A bench thermal cycler of 8.5 kg stands on four rubber feet, 16 mm across and 3 mm high, and this plinth carries the front two and covers the openings in the flat sole above it. Measured on the sole from midway between two screw bosses at x ±45 mm (pilot holes for 2.9 mm thread-forming screws), the feet stand at (±88, -43), a 40 mm square hatch lies at (-12, -49), and screw wells open at (±70, 0) and (±88, -63); the sole is 14 mm above the bench, ends at y -86 in a curve of 400 mm radius, and widens from 221 mm near there to 232 mm at y 31. A foot may take 57 N when the machine rocks under a 30 N push, the surface is wiped with 70% ethanol and must not feed a fire, and 4,000 are needed a year.

Between sole and bench there are 14 mm, and the feet use 3, so the plinth can be 11 mm high. I make it a shallow tray, open toward the sole, 111 mm long and about 229 mm wide. That covers the hatch and all four wells, and stays 6 mm behind the sole's front edge and 1.5 mm inside its sides.

It is injection moulded in PC-ABS V0: 4,000 a year pay for the tool, and the grade is flame-retardant. Floor and walls are 2.5 mm, and the sides lean 5 degrees, which frees the piece from the mould.

Rocking on two feet, the machine puts (83 + 30) / 2 = 57 N on one. The floor passes this to the rim, which bears on the sole.

Two 11.5 mm bosses rise to the sole as well, so tightening a screw squeezes solid plastic and doesn't bend the floor. The screw heads sit 8.5 mm up in 7 mm wells, clear of the bench.

The part in CadQuery (millimetres):

```python
"""Front plinth.

The origin lies on the bench, 135 mm behind the midpoint between the two screws:
y here is the brief's y less 135, and the sole is at z 14.
"""

import math
import cadquery as cq

THIN = 2.5
FOOT_H = 3
ROOT_R = 0.6
WAIST_Y, NOSE_R, TAIL_R = 30, 400, 2500
SOLE_Z = 14
FRONT_PLINTH = (117.5, -215, -104, 11, 3300)
PLINTH_SCREWS = [(x, y) for x in (-45, 45) for y in (-135, 190)]
CLEAR = 3.4


def tan(degrees):
    return math.tan(math.radians(degrees))


def drafted(shape, inset, z0, z1, angle=1):
    """A prism from z0 to z1 that narrows toward z1; it has the outline's size at z0."""
    narrowed = inset + abs(z1 - z0) * tan(angle)
    return cq.Solid.makeLoft([plan(*shape, inset, z0), plan(*shape, narrowed, z1)], True)


def peg(at, d, z0, z1, angle=0.6):
    """A boss or a core pin, d across at its free end z0, that widens toward z1."""
    height = abs(z1 - z0)
    cone = cq.Solid.makeCone(
        d / 2, d / 2 + height * tan(angle), height, cq.Vector(*at, z0), cq.Vector(0, 0, z1 - z0)
    )
    return cq.Workplane(obj=cone)


def meet(c0, r0, c1, r1):
    """Where two circles cross, on the left of the way from c0 to c1."""
    way = c1 - c0
    d = way.Length
    u = way.normalized()
    along = (d**2 + r0**2 - r1**2) / (2 * d)
    across = math.sqrt(r0**2 - along**2)
    return c0 + u * along + cq.Vector(-u.y, u.x, 0) * across


def midway(centre, p, q):
    """The middle of the arc from p to q about a centre."""
    return centre + ((p - centre) + (q - centre)).normalized() * (p - centre).Length


def plan(half, nose, tail, corner, side, inset=0, z=0):
    """A barrel-shaped outline, seen from above."""
    nose_c = cq.Vector(0, nose + NOSE_R, z)
    side_c = cq.Vector(half - side, WAIST_Y, z)
    tail_c = cq.Vector(0, tail - TAIL_R, z)

    # centres of the rounded corners
    front = meet(nose_c, NOSE_R - corner, side_c, side - corner)
    back = meet(side_c, side - corner, tail_c, TAIL_R - corner)

    # ends of the arcs on the right half
    r = corner - inset
    a = front + (front - nose_c).normalized() * r
    b = front + (front - side_c).normalized() * r
    c = back + (back - side_c).normalized() * r
    d = back + (back - tail_c).normalized() * r

    right = [a, midway(front, a, b), b, midway(side_c, b, c), c, midway(back, c, d), d]
    left = [cq.Vector(-p.x, p.y, z) for p in reversed(right)]
    points = [cq.Vector(0, nose + inset, z), *right, cq.Vector(0, tail - inset, z), *left]
    return cq.Wire.assembleEdges(
        [
            cq.Edge.makeThreePointArc(points[i - 1], points[i], points[i + 1])
            for i in range(0, len(points), 2)
        ]
    )


shape = FRONT_PLINTH

screws = [at for at in PLINTH_SCREWS if shape[1] < at[1] < shape[2]]
floor_z = FOOT_H + THIN

tray = (
    cq.Workplane(obj=drafted(shape, 0, SOLE_Z, FOOT_H, 5))
    .faces("<Z")
    .edges()
    .fillet(1.5)
    .cut(cq.Workplane(obj=drafted(shape, THIN, SOLE_Z, floor_z, 5)))
)
for at in screws:
    tray = tray.union(peg(at, 11.5, SOLE_Z, FOOT_H + 1, 1))

# The sharp inside corners, around the floor and the bosses
tray = tray.edges().filter(lambda e: abs(e.Center().z - floor_z) < 0.01).fillet(THIN / 2)

for at in screws:
    tray = tray.cut(peg(at, 7, SOLE_Z - THIN, 0, 1).edges(">Z").fillet(ROOT_R))
tray = tray.cut(cq.Workplane("XY").pushPoints(screws).circle(CLEAR / 2).extrude(SOLE_Z))

result = tray
```
